When a fibre-optic plug is filled and threaded, epoxy and then a fibre in a 0.9 ± 0.05 mm buffer go in from the rear. This part leads both to the ferrule's carrier and keeps the epoxy away from the spring around it.

Datum: the rear end of the carrier's stem. The stem has a 1.3 mm bore, open for 4.9 mm ahead of the datum, and must hold the part without glue. Behind it, the part passes through a fixed ring with a 2.2 mm bore that ends 6.8 mm behind the datum. The cable's jacket starts 8.0 mm behind, with 1.8 mm free inside its yarn. The carrier retreats by 1.2 mm in use and takes the part with it. The epoxy cures at 120 °C. Yearly need: 1,000,000.

A plain length of extruded PTFE tube does this; it bears the cure at 120 °C and only needs cutting.

The outside is 1.35 mm, 0.05 more than the stem's bore, so it holds by its own squeeze. The bore is 1.05 with a wall of 0.15. Inside the stem it closes to about 1.3 − 2 × 0.15 = 1.0 mm, which still passes the thickest buffer of 0.95.

It is 8.8 mm long. Of that, 2.0 sits in the stem and 6.8 reaches to the end of the fixed ring, so fibre and epoxy enter the tube directly and not the ring's wider bore. At full retreat its end just reaches the start of the jacket, where the free 1.8 is wider than the tube.

The model, in OpenSCAD:

```openscad
// Lead-in tube, along x with its rear toward +x. The datum, the rear end of the carrier's stem, is at x = 8.0.

$fn = 96;

// pushed into the stem, so that the fibre meets no ledge
tube_d = 1.35;
tube_bore = 1.05;
tube_start = 6.0;
tail_end = 14.8;

eps = 0.01;

translate([tube_start, 0, 0])
    rotate([0, 90, 0])
        difference() {
            cylinder(d = tube_d, h = tail_end - tube_start);
            translate([0, 0, -eps])
                cylinder(d = tube_bore, h = tail_end - tube_start + 2 * eps);
        }
```
